In a robot's face, small servos move the eyelids and tip the eyes from some way behind. One kind of link serves all five drives, so 300 are needed a year.

- It joins two parallel pins, 64 mm apart.
- On each pin it runs on a brass bush: 3.44 mm outside, 1.8 mm long under a 5.5 mm flange that keeps the link on.
- It pushes and pulls. The hardest drive is a servo that stalls at 0.4 N m on a 12 mm crank.
- Lids close at up to 500° a second, so play shows and mass counts.
- Space beside the links is tight: at most 8 mm across the ends and 5 mm between them.
- Dry, no lubrication after assembly.

The stalled servo puts 0.4 N m / 12 mm = 33 N into the link. A flat strip is enough, cut by laser from 1.5 mm stainless steel. That thickness leaves 0.3 mm of end play on the bush.

The bar is 4 mm wide. Pushed, it would buckle sideways only at some 500 N, so 64 mm needs no rib. The ends widen to 6.6 mm, which covers the bush's flange and leaves 1.55 mm round the hole. The stress there is 33 N over 4.65 mm², about 7 MPa.

A laser-cut hole would be too rough and uncertain for a running fit. Both eyes are therefore drilled and reamed to 3.5 mm, for 0.06 mm of play on the bush. The link is the same from either end and either face, so it can't be fitted wrongly.

The model, in CadQuery:

```python
"""Eye link."""

import cadquery as cq

LINK_T = 1.5
LINK_W = 4
LINK_EYE = 6.6
LINK_HOLE = 3.5
EYE_LINK = 64

length = EYE_LINK
eyes = [(0, 0), (length, 0)]

result = (
    cq.Workplane("XY")
    .center(length / 2, 0)
    .rect(length, LINK_W)
    .extrude(LINK_T)
    .union(cq.Workplane("XY").pushPoints(eyes).circle(LINK_EYE / 2).extrude(LINK_T))
    .cut(cq.Workplane("XY").pushPoints(eyes).circle(LINK_HOLE / 2).extrude(LINK_T))
)
```
